This upright wall closes the front of a small indoor robot's frame and carries its steering end; 20 are needed a year. Measure from the middle of its front face, at the lower edge. Side plates stand at ±228 mm, each with three M5 screws at heights 10, 45 and 80. A floor plate meets it at height 0 (M5 at ±70 and ±190) and a deck at height 90 (M5 at ±50 and ±135); all these screws lie 5 mm behind the front face. Two brackets, each 50 mm wide, bear on the front face from height 45 up, centred at ±178. Each has four M5 threads, 32 mm apart across, at heights 57 and 77, and at a sill brings 904 N back and 1400 N up from a wheel axle 126 mm ahead, at height 27.5. The nearest unit stands 34 mm behind the front face.

Four plates screw into this wall's edges, so it has to be a bar thick enough for threads. I take 10 mm 6061 flat bar, which leaves 2.5 mm beside each M5. Sheet with bent flanges would need four flanges and lose its square corners.

The bar is sawn, milled to 456 mm and drilled in a jig. The edge threads are 12 mm deep. The bracket holes are plain 5.5 mm, with the screws put in from behind.

The middle carries little, so two pockets, 136 x 48 mm and 7 mm deep, are milled from the rear. They take out about 0.24 kg of 1.1 kg and leave a 3 mm skin. They stop 21 mm short of the upper and lower edges, clear of the drilled threads, and at ±144 mm, so both brackets push on the full 10 mm. Their 9 mm corners suit a stout cutter. Four M3 threads low in the wall are spare.

CAD program (CadQuery, mm):

```python
"""Front wall. y is the height above the floor, so the lower edge lies at y = 35; z runs to the rear from the front face."""

import cadquery as cq

SIDES = (-1, 1)
PITCH = {5: 0.8}
CLEARANCE = {5: 5.5}
RUN_OUT = 3  # pitches drilled past a blind thread


def both(*values):
    return sorted(s * v for v in values for s in SIDES)


def grid(xs, ys):
    return [(x, y) for x in xs for y in ys]


SIDE_Y = 228
SIDE_PITCH = 35
WALL_T = 10
WALL_LOW = 35
WALL_TOP = 125
WALL_SCREW_Z = [(WALL_LOW + WALL_TOP) / 2 + k * SIDE_PITCH for k in (-1, 0, 1)]
WALL_POCKET_H, WALL_POCKET_DEEP, POCKET_R = 48, 7, 9
WALL_POCKETS = both(76), 136  # middles and width
SPARE_Y, SPARE_Z = both(148), (44, 54)  # tapped holes low in the front wall
DECK_SCREW_Y = both(50, 135)
BELLY_SCREW_Y = both(70, 190)
CHEEK_Y, CHEEK_T = 168, 20
CHEEK_MID = CHEEK_Y + CHEEK_T / 2
BRACKET_SCREWS = grid(both(16), (92, 112))


def shifted(at, points):
    return [(at[0] + x, at[1] + y) for x, y in points]


def blind_taps(plane, origin, spots, way, d=5, depth=12):
    """Blind tapped holes; threads are plain, at their major diameter. way: 1 along the plane's normal, -1 against it."""
    core = d - PITCH[d]
    threads = cq.Workplane(plane, origin=origin).pushPoints(spots).circle(d / 2).extrude(way * depth)
    cores = (
        cq.Workplane(plane, origin=origin)
        .pushPoints(spots)
        .circle(core / 2)
        .extrude(way * (depth + RUN_OUT * PITCH[d]))
    )
    return threads.union(cores)


wall = cq.Workplane("XY", origin=(0, WALL_LOW, 0)).box(
    2 * SIDE_Y, WALL_TOP - WALL_LOW, WALL_T, centered=(True, False, False)
)

middles, wide = WALL_POCKETS
pockets = (
    cq.Workplane("XY", origin=(0, 0, WALL_T - WALL_POCKET_DEEP))
    .pushPoints([(y, WALL_SCREW_Z[1]) for y in middles])
    .rect(wide, WALL_POCKET_H)
    .extrude(WALL_POCKET_DEEP)
    .edges("|Z")
    .fillet(POCKET_R)
)
wall = wall.cut(pockets)

# Blind threads in the ends, the lower edge and the upper edge
for s in SIDES:
    wall = wall.cut(blind_taps("YZ", (s * SIDE_Y, 0, WALL_T / 2), [(z, 0) for z in WALL_SCREW_Z], -s))
wall = wall.cut(blind_taps("XZ", (0, WALL_LOW, WALL_T / 2), [(y, 0) for y in BELLY_SCREW_Y], -1))
wall = wall.cut(blind_taps("XZ", (0, WALL_TOP, WALL_T / 2), [(y, 0) for y in DECK_SCREW_Y], 1))

# Through holes for the brackets, and the spare tapped holes
bracket_spots = [p for y in both(CHEEK_MID) for p in shifted((y, 0), BRACKET_SCREWS)]
wall = wall.cut(cq.Workplane("XY").pushPoints(bracket_spots).circle(CLEARANCE[5] / 2).extrude(WALL_T))
wall = wall.cut(cq.Workplane("XY").pushPoints(grid(SPARE_Y, SPARE_Z)).circle(3 / 2).extrude(WALL_T))

result = wall
```
